- Front panel for the controls of a benchtop oven. It fills an opening of 120 x 413 mm in the cabinet's front, with an even seam.
- Datum: the opening's middle; x to the right, y up.
- Behind the opening, ears 100 mm wide support the panel at top and bottom. They are 374 mm apart, and have 7 mm holes for the panel's fastenings at x = ±40, y = ±196. The left edge rests on a flange; the right has no support, but 10 mm of free room behind the frame.

| Unit | x, y (mm) | Body through the panel |
|---|---|---|
| Button | −40, 123 | 16 mm round |
| Gauge | 17, 123 | 62 mm round |
| Controller, 96 mm front | 4, 0 | 91.4 mm square |
| Valve | −4, −105 | M20 |

- The units and their fittings weigh about 1.2 kg. Fingers push the button and twist the valve's knob.
- Mains wiring behind: the panel must take an earth connection.
- Wiped with alcohol. 1,000 a year, without press dies.

Four openings in a narrow plate leave little metal, and one long side hangs free. The controller's 92 mm square cut-out leaves only 9 mm of face on its right. I bend that edge back by 16 mm, so the narrow strip becomes an angle and gives less when a finger pushes. The flange is 370 mm long and fits between the ears with 2 mm at each end.

The panel is 118 x 411 mm, which gives a seam of 1 mm all round. It is 1.5 mm DC01, laser cut and bent on the brake, so no press die is needed. Steel also takes a welded earth stud, and powder coat stands up to wiping. Four more weld studs, M4 x 10, go through the holes in the ears and take nuts behind. All the studs are separate pieces and are not in the model below.

The round holes are 16.2 mm for the button, 63 mm for the gauge and 20.5 mm for the valve: enough play to fit each unit. The controller's cut-out ends 6 mm before the bend begins, so bending does not distort it.

Above and below the flange the face runs on flat to x = 59. If it stopped at x = 56, where the bend begins, the right seam would be 4 mm wide for the last 20.5 mm at each end. Each of these two corners is parted from the bend by a slit 1.5 mm wide, cut in to x = 55, so it stays flat when the flange is bent. The slits show as two small notches in the right edge.

The model, in build123d:

```python
"""Control panel."""

from build123d import *

CAB_H = 440
FOOT_H = 20
SHEET_T = 1.5
LIP = 16
MID_Z = FOOT_H + CAB_H / 2
PORT = (0, -105)  # the second figure is the valve's height from the panel's middle
PANEL_X = -226
PANEL_W = 118
PANEL_H = 411
EAR = 33
FLANGE_L = CAB_H - 2 * EAR - 4
SLIT_W, SLIT_X = 1.5, 55  # slits at the flange's ends, and how far in they reach
BUTTON, GAUGE, CONTROLLER, VALVE = (-266, 363), (-209, 363), (-222, MID_Z), (-230, MID_Z + PORT[1])
GAUGE_CASE = 62
CONTROLLER_CUT = 92
BONNET_M = 20


def nearest(shapes, point):
    return min(shapes, key=lambda shape: (shape.center() - Vector(point)).length)


def folded(plane, points, t, width):
    """Bent sheet, centred on the plane: the metal lies left of the line through the points; inside radius t."""
    line = [Vector(p) for p in points]
    left = [(b - a).normalized().rotate(Axis.Z, 90) for a, b in zip(line, line[1:])]
    other = [p + (m + n) * (t / (1 + m.dot(n))) for p, m, n in zip(line, left[:1] + left, left + left[-1:])]
    with BuildPart() as sheet:
        with BuildSketch(plane) as section:
            Polygon(*line, *other[::-1], align=None)
            for p, q, m, n in zip(line[1:], other[1:], left, left[1:]):
                outside, inside = (p, q) if m.cross(n).Z > 0 else (q, p)
                fillet(nearest(section.vertices(), inside), t)
                fillet(nearest(section.vertices(), outside), 2 * t)
        extrude(amount=width / 2, both=True)
    return sheet.part


t, w = SHEET_T, PANEL_W / 2
with BuildPart() as panel:
    with BuildSketch():
        RectangleRounded(PANEL_W, PANEL_H, 2)
        with Locations((SLIT_X, 0)):  # room for the bend and its slits; the corners run on flat
            Rectangle(LIP, FLANGE_L + 2 * SLIT_W, align=(Align.MIN, Align.CENTER), mode=Mode.SUBTRACT)
    extrude(amount=-t)
    add(folded(Plane.XZ, [(w, -LIP), (w, 0), (w - 5, 0)], t, FLANGE_L))  # stiffens the free edge
    with BuildSketch(), Locations((-PANEL_X, -MID_Z)):
        for place, d in ((BUTTON, 16.2), (GAUGE, GAUGE_CASE + 1), (VALVE, BONNET_M + 0.5)):
            with Locations(place):
                Circle(d / 2)
        with Locations(CONTROLLER):
            Rectangle(CONTROLLER_CUT, CONTROLLER_CUT)  # IEC 61554 cut-out for a 96 x 96 front
    extrude(amount=-t, mode=Mode.SUBTRACT)

result = panel.part
```
